This housing carries a robot arm's shaft; left and right use the same part, 40 a year. Datum: shaft axis and motor-side face.

- Two bearings, 32 mm outside, 9 mm wide, starting 2 and 32 mm in. A 2 mm spigot closes the motor side, held by M4 screws 25 mm to each side.
- The 19 mm shaft leaves through the outer face at 43 mm.
- Deck 25 mm below the axis: M4 screws 22 mm to each side, at 13 and 28 mm; 4 mm dowels 22 mm to each side, at 5 mm.
- Cover above, at 25 mm: M3, 24 mm to each side, at 36 mm.
- Side panel on the outer face: M3, 24 mm to each side, 19 mm below.
- The arm's 4 mm pin, on a 20 mm radius, enters the outer face by 5.8 mm. Stop it 65° to each side of straight down; an M5 × 0.5 switch senses it at one end.

Loads: 35 N m tilting the shaft, 35 N m on the pin.

Bearings, arm stop and five neighbours meet here, so one solid block keeps them true to each other. I mill it from 6061-T6.

Both bearings lie in one straight 32 mm bore, 41 mm deep, cut in the first set-up, so they are in line. A 2 mm lip with a 28 mm opening holds them at the outer face. The tilting load puts 35/0.03 = 1.2 kN on each, only about 4 MPa in the bore.

The stop is an arc slot in the outer face, 4.6 mm wide and 8 mm deep, deeper than the pin reaches. At 20 mm radius the pin pushes with 1,750 N. The switch pocket cuts into the slot's end and leaves about 2.9 mm of the pin's 4 mm width to bear on, so over 5.8 mm of length the pressure is about 105 MPa; 6061-T6 yields at about 275 MPa. The wall between slot and bore is 1.7 mm, the thinnest place, but the pin pushes along the slot, not against that wall.

Each end of the slot has a pocket and a threaded side hole for the switch, so the same block serves either arm. The 60 mm width gives the side screws and switch threads enough metal.

CAD program (FreeCAD, mm):

```python
"""Shoulder block. Both 6002 bearings lie in one bore against a lip; the arc slot is the arm's hard stop."""

import math
import FreeCAD as App
import Part
from FreeCAD import Vector


def polar(radius, degrees):
    return radius * math.cos(math.radians(degrees)), radius * math.sin(math.radians(degrees))


def grid(x, y, at=(0, 0)):
    """The corners of an x by y rectangle about a point."""
    return [(at[0] + i * x / 2, at[1] + j * y / 2) for i in (-1, 1) for j in (-1, 1)]


MID_Y = 26  # plane of the shoulders and of the seam in body and yoke
SHOULDER_Z = 835
ARM_BACK, ARM_FORWARD = 30, 100
YOKE_SCREWS = [(145, 2), (92, 114)]  # x, y
DOWEL_D = 4
DOWEL_IN = 6
DECK_T, TOP_Z = 4, 806
BLOCK_X, BLOCK_W = (109, 152), 60
BLOCK_L, BLOCK_H = BLOCK_X[1] - BLOCK_X[0], 2 * (SHOULDER_Z - TOP_Z - DECK_T)
B6002 = (15, 32, 9)
SPIGOT, BEARING_SPAN, LIP_BORE = 2, 30, 28
SEAT_DEPTH = SPIGOT + BEARING_SPAN + B6002[2]
ADAPTER_SCREWS = [(-25, 0), (25, 0)]
BLOCK_FEET = grid(44, 15, (0, 20.5))  # across, along
BLOCK_DOWELS = [(-22, 5), (22, 5)]
PANEL_SCREWS = [(-24, -19), (24, -19)]
STOP_R, STOP_SLOT, STOP_DEPTH = 20, 4.6, 8
STOP_PIN = 4
STOP_HALF = (ARM_FORWARD + ARM_BACK) / 2
HOME_Y, HOME_Z = polar(STOP_R, STOP_HALF - 90)[1], BLOCK_L - 4.5


def prism(edges, start, end):
    """A closed outline in XY, extruded from start to end along z."""
    face = Part.Face(Part.Wire([edge.toShape() for edge in edges]))
    face.translate(Vector(0, 0, start))
    return face.extrude(Vector(0, 0, end - start))


def arc_slot(radius, middle, half, width, pin):
    """A slot about the origin whose ends stop a pin half degrees to each side of middle."""
    half -= math.degrees((width - pin) / 2 / radius)
    first, last = middle - half, middle + half
    inner, outer = radius - width / 2, radius + width / 2

    def point(r, degrees):
        return Vector(*polar(r, degrees), 0)

    return [
        Part.Arc(point(outer, first), point(outer, middle), point(outer, last)),
        Part.Arc(point(outer, last), point(radius, last) + point(width / 2, last + 90), point(inner, last)),
        Part.Arc(point(inner, last), point(inner, middle), point(inner, first)),
        Part.Arc(point(inner, first), point(radius, first) + point(width / 2, first - 90), point(outer, first)),
    ]


PIN_GRIP = 0.02
X, Y, Z = Vector(1, 0, 0), Vector(0, 1, 0), Vector(0, 0, 1)
DRILLED = [  # kind, diameter, mouth, direction, depth; "tap" and "ream" are blind, "tap fine" is not
    *[("tap", 4, Vector(x, y, 0), Z, 12) for x, y in ADAPTER_SCREWS],
    *[("tap", 4, Vector(x, -BLOCK_H / 2, z), Y, 10) for x, z in BLOCK_FEET],
    *[("tap", 3, Vector(x, y, BLOCK_L), Z * -1, 9) for x, y in PANEL_SCREWS],
    *[("tap fine", 5, Vector(s * BLOCK_W / 2, HOME_Y, HOME_Z), X * -s, 5.7) for s in (1, -1)],
    *[("ream", DOWEL_D - PIN_GRIP, Vector(x, -BLOCK_H / 2, z), Y, DOWEL_IN) for x, z in BLOCK_DOWELS],
    *[("tap", 3, Vector(s * (MID_Y - YOKE_SCREWS[0][1]), BLOCK_H / 2, YOKE_SCREWS[0][0] - BLOCK_X[0]), Y * -1, 8) for s in (1, -1)],
]


def bores(holes):
    """A blind reamed hole ends in its pilot drill's point."""
    tools = []
    for kind, d, mouth, way, depth in holes:
        tools.append(Part.makeCylinder(d / 2, depth, mouth, way))
        if kind == "ream":
            pilot = round(d - 0.2, 1)
            tools.append(Part.makeCylinder(pilot / 2, depth + 0.6, mouth, way))
            tools.append(Part.makeCone(pilot / 2, 0, 0.3 * pilot, mouth + way * (depth + 0.6), way))
    return tools


def stop_slot():
    return arc_slot(STOP_R, -90, STOP_HALF, STOP_SLOT, STOP_PIN)


def home_pocket(side):
    """Where the home switch looks at the stop pin. The slot has one at each end, and either arm uses the rear one."""
    x, r = side * (STOP_R + 2), STOP_SLOT / 2
    low, high = HOME_Y - 5 + r, HOME_Y + 5 - r
    return [
        Part.LineSegment(Vector(x + r, low, 0), Vector(x + r, high, 0)),
        Part.Arc(Vector(x + r, high, 0), Vector(x, high + r, 0), Vector(x - r, high, 0)),
        Part.LineSegment(Vector(x - r, high, 0), Vector(x - r, low, 0)),
        Part.Arc(Vector(x - r, low, 0), Vector(x, low - r, 0), Vector(x + r, low, 0)),
    ]


housing = Part.makeBox(BLOCK_W, BLOCK_H, BLOCK_L, Vector(-BLOCK_W / 2, -BLOCK_H / 2, 0))
housing = housing.cut(Part.makeCylinder(B6002[1] / 2, SEAT_DEPTH))
housing = housing.cut(Part.makeCone(B6002[1] / 2 + 0.5, B6002[1] / 2, 0.5))
housing = housing.cut(Part.makeCylinder(LIP_BORE / 2, BLOCK_L + 2, Vector(0, 0, -1)))
slot, *pockets = [prism(shape, BLOCK_L - STOP_DEPTH, BLOCK_L) for shape in (stop_slot(), home_pocket(1), home_pocket(-1))]
housing = housing.cut(slot.fuse(pockets).removeSplitter())
for bore in bores(DRILLED):
    housing = housing.cut(bore)

result = housing.removeSplitter()
Part.show(result)
```
